Datum for this one is the top face of the upper of two bronze bushes. They have 2.0 mm bores, and their outer faces are 18.8 mm apart.

The shaft carries a toy quadcopter's propeller above and a nylon gear below. It must rest on the upper bush when the rotor stands still. Under the lower bush come 0.3 mm of end play, a 0.3 mm washer with a 2.2 mm hole, then the gear's hub, 3.4 mm long, pressed on. Each bush's mouth is 2.6 mm wide.

The propeller is plastic and must come off with one M1.6 x 8 screw from above. It puts 5 mm of material between the screw's head and the shaft's top, and its underside may come down to 0.9 mm above the datum.

Loads: 5.1 mN m, 0.42 N of lift, 6,100 rpm, and 20 N sideways in a topple, 23 mm above the datum. Supply 400,000 a year.

A topple decides the steel. On a 1.96 mm journal, 20 N at 23 mm gives 20 × 23/0.74 = 620 MPa, so the shaft is 23MnB4, hardened to a yield near 940 MPa. Heading it from wire forms the head without cutting, and the journal is ground afterwards to run with 0.04 mm in the bushes.

The head is a hexagon, 3 mm across flats and 7.8 mm high. It drives the plastic hub on its flats, so the screw carries no torque, and its underside rests on the upper bush. A 0.3 mm fillet eases the step and fits inside the bush's mouth.

The M1.6 thread is 3.8 mm deep, and the screw uses 3 mm of it. Around it 0.7 mm of steel is left at the flats.

The journal is 19.4 mm long and ends level with the gear's hub. Below it the shaft drops to 1.7 mm for the knurl, 3.4 mm long, with a chamfered end to start the press.

CAD program (CadQuery, mm):

```python
"""Rotor shaft. Knurled end, ground journal and hexagon head with a tapped hole, head up; the upper bush's top face is at z = 10.7."""

import math

import cadquery as cq

PROP_SCREW_D = 1.6
CARRIER_Z = -7.9
TUBE_TOP = 10.5
BUSH_PROUD = 0.2
WASHER_T, END_PLAY = 0.3, 0.3  # ISO7089 M2
GEAR_TOP = CARRIER_Z - BUSH_PROUD - END_PLAY - WASHER_T
GEAR_HUB_L = 3.4
SHAFT_D, KNURL_D, SHAFT_AF, SHAFT_FILLET = 1.96, 1.7, 3, 0.3
SHAFT_SEAT, SHAFT_TOP = TUBE_TOP + BUSH_PROUD, 18.5
SHAFT_END = GEAR_TOP - GEAR_HUB_L
SHAFT_TAP, SHAFT_DRILL = 3.8, 4.8


def turned(profile):
    """A solid of revolution about z through (radius, z) corners."""
    return cq.Workplane("XZ").polyline(profile).close().revolve(360, (0, 0), (0, 1))


head = (
    cq.Workplane("XY", origin=(0, 0, SHAFT_SEAT))
    .polygon(6, SHAFT_AF / math.cos(math.pi / 6))
    .extrude(SHAFT_TOP - SHAFT_SEAT)
)

shaft = (
    turned([(0, SHAFT_END), (KNURL_D / 2 - 0.2, SHAFT_END), (KNURL_D / 2, SHAFT_END + 0.3), (KNURL_D / 2, GEAR_TOP), (SHAFT_D / 2, GEAR_TOP),
            (SHAFT_D / 2, SHAFT_SEAT), (0, SHAFT_SEAT)])
    .union(head)
    .edges("%CIRCLE").edges(">Z").fillet(SHAFT_FILLET)
    .faces(">Z").workplane(origin=(0, 0, SHAFT_TOP)).hole(PROP_SCREW_D, SHAFT_TAP)
    .faces(">Z").workplane(origin=(0, 0, SHAFT_TOP)).hole(1.25, SHAFT_DRILL)
)

result = shaft
```
